Between a robot joint's output bearing and the link it drives sits one flat ring. It clamps the bearing, sets the link's distance and covers the seal. 80 a year.

Datum: the bearing's outer face.
- Bearing inner ring: 50 to 55 mm across.
- The link's face must stand at 4.5 mm.
- Through the ring pass a 20 mm pilot, six M4 screws on a 35 mm circle from 30°, and a 3 mm dowel at 21 mm radius, 180°.
- A fixed ring, 57.5 mm bore and 2 mm thick, lies on the bearing's outer ring, from the datum up to 2 mm. Its screw heads begin at 31.1 mm radius.
- A 2 mm felt ring, 53.2 to 60.6 mm across, turns with this part and must press lightly on the fixed ring.
- Load: 17 N m torque and 51 N m tilting, through the clamped faces.

The clamped faces carry the load, so this is a solid disc with two flat, parallel sides, turned from 7075 and drilled. It is 4.5 mm thick and 53 mm across, which covers most of the bearing's inner ring and stays off the outer one.

A thin lip widens it to 61 mm. The lip's underside stands 3.3 mm up, 1.3 mm above the fixed ring, so the 2 mm felt is squeezed by 0.7 mm. At 30.5 mm radius the lip still clears the screw heads by about 0.6 mm. Its upper face is set back 0.3 mm, so the link bears on the thick disc only and cannot bend the lip onto the felt.

The six screw holes and the dowel hole have clearance, because the pilot centres the link and the dowel is pressed into the joint's output. Five 7.5 mm holes on the dowel's circle remove metal between the screws.

The model, in build123d:

```python
"""Output ring."""

import math
from build123d import *

EDGE = 0.3
CLEAR = {2.5: 2.9, 3: 3.4, 4: 4.5, 5: 5.5, 6: 6.6}
CLAMP_T = 2
OUTPUT_RING_HOLE = 7.5
CARRIER_FLANGE = 53
PILOT_D = 20
OUTPUT_PCD = 35
OUTPUT_ANGLES = range(30, 360, 60)
OUTPUT_RING_T = 4.5
SEAL_D = 61
SEAL_GAP = 1.3
SEAL_RELIEF = 0.3
DOWEL = (3, 14)
DOWEL_R = 21
DOWEL_ANGLE = 180


def sin(degrees):
    return math.sin(math.radians(degrees))


def cos(degrees):
    return math.cos(math.radians(degrees))


def polar(r, degrees):
    return r * cos(degrees), r * sin(degrees)


def circle_of(pcd, angles):
    return [polar(pcd / 2, a) for a in angles]


def rounded(corners):
    """A polygon of (x, y, corner radius)."""
    with BuildSketch() as sketch:
        Polygon(*[c[:2] for c in corners], align=None)
        if sketch.faces()[0].normal_at().Z < 0:
            Polygon(*[c[:2] for c in corners[::-1]], align=None, mode=Mode.REPLACE)
        for x, y, r in corners:
            if r:
                fillet(sketch.vertices().sort_by_distance((x, y, 0))[0], r)
    return sketch.sketch


def shoulders(start, steps, inside=False, edge=EDGE):
    """The (radius, z) outline of turned steps (diameter, to z), its standing edges chamfered."""
    points, sense = [], -1 if inside else 1
    for k, (d, end) in enumerate(steps):
        r, begin = d / 2, steps[k - 1][1] if k else start
        for z, into, j in ((begin, 1, k - 1), (end, -1, k + 1)):
            proud = sense * (r - steps[j][0] / 2) if 0 <= j < len(steps) else math.inf
            c = min(edge, proud / 2, (end - begin) / 3) if d and proud > 0 else 0
            points += [(r - sense * c, z), (r, z + into * c)][::into] if c else [(r, z)]
    return points


def half_section(outside, inside=None):
    inside = inside or [(0, outside[0][1]), (0, outside[-1][1])]
    points = [p for k, p in enumerate(outside + inside[::-1]) if not k or p != (outside + inside[::-1])[k - 1]]
    return Plane.XZ * rounded([(r, z, 0) for r, z in points])


def holes(points, d, start, end, place=Location()):
    """Plain holes along z; threads are drawn at their major diameter."""
    with Locations(*[place * Pos(x, y, (start + end) / 2) for x, y in points]):
        Cylinder(d / 2, abs(end - start), mode=Mode.SUBTRACT)


OUTPUT_RING_TURNING = (shoulders(0, [(CARRIER_FLANGE, CLAMP_T + SEAL_GAP), (SEAL_D, OUTPUT_RING_T - SEAL_RELIEF), (CARRIER_FLANGE, OUTPUT_RING_T)], edge=0.2), shoulders(0, [(PILOT_D, OUTPUT_RING_T)], True))


def output_holes(thickness):
    """What bolts to an output: six M4 and the dowel."""
    holes(circle_of(OUTPUT_PCD, OUTPUT_ANGLES), CLEAR[4], 0, thickness)
    holes([polar(DOWEL_R, DOWEL_ANGLE)], DOWEL[0] + 0.1, 0, thickness)


OUTPUT_RING_HOLES = circle_of(2 * DOWEL_R, range(DOWEL_ANGLE + 60, DOWEL_ANGLE + 360, 60))

with BuildPart() as part:
    revolve(half_section(*OUTPUT_RING_TURNING), Axis.Z)
    output_holes(OUTPUT_RING_T)
    holes(OUTPUT_RING_HOLES, OUTPUT_RING_HOLE, 0, OUTPUT_RING_T)

result = part.part
```
